A standing aid holds each of the user's knees in a padded shell, and this part joins the shell to a cross arm so that its height can be set over 78 mm. Heights are from the shell's lower edge; the shell is 210 mm high. It is screwed on by four M5 at 14 and 196 mm, 32 mm apart across. The arm's clamp lies between 99 and 177 mm up: an M8 stud, 30 mm long, of which washer, arm and guide take 18 mm, with a plain nut 13 mm across flats and 6.8 high. The guide's channel is 55.4 mm wide and keeps the shell from turning. A knee pushes with 1,000 N toward the arm, at mid-height of the shell. Two per machine, 200 a year.

The job is a stiff rail with a captive nut, and flat 6061-T6 bar gives most of it: 60 × 15 mm stock, milled to 55 × 210 × 14 mm and slotted. The 55 mm width slides in the guide with 0.4 mm of play, so it has to be milled: as extruded, it can be half a millimetre over and jam.

An 8.5 mm slot, 86 mm long, lets the M8 stud travel the 78 mm. Behind it runs a wider slot, 13.3 mm across and 9.5 mm deep, whose sides keep the nut from turning while the handle is tightened from the other side. The 4.5 mm floor left under the nut suits the stud: 18 + 4.5 + 6.8 = 29.3 of its 30 mm, so the nut is fully engaged and nothing touches the shell.

With the clamp at its highest, the knee acts 72 mm below it. Taking the wide slot as cut right through, 1,000 N × 72 mm / 1,360 mm³ = 53 MPa, which is low for this alloy. Four M5 threads through the full thickness hold the shell.

The model, in CadQuery:

```python
"""Knee bar."""

import cadquery as cq

KNEE_Z = 578
KNEE_LIFT = (-30, 48)
STUD_SLOT = 8.5
BAR, BAR_Z, NUT_SLOT = (55, 210, 14), 431, (13.3, 9.5)
BAR_SCREWS = [(x, y) for x in (-16, 16) for y in (14, BAR[1] - 14)]

BAR_SLOT = (KNEE_Z - BAR_Z - sum(KNEE_LIFT) / 2, KNEE_LIFT[1] - KNEE_LIFT[0])  # middle, travel

bar = (
    cq.Workplane("XY")
    .box(*BAR, centered=(True, False, False))
    .edges("|Z")
    .fillet(3)
    .faces(">Z")
    .workplane(origin=(0, 0, 0))
    .pushPoints(BAR_SCREWS)
    .hole(5)
    .faces(">Z")
    .workplane(origin=(0, BAR_SLOT[0], 0))
    .slot2D(BAR_SLOT[1] + 8, STUD_SLOT, 90)
    .cutThruAll()
    .faces(">Z")
    .workplane(origin=(0, BAR_SLOT[0], 0))
    .slot2D(BAR_SLOT[1] + 20, NUT_SLOT[0], 90)
    .cutBlind(-NUT_SLOT[1])  # keeps the nut from turning
)

result = bar
```
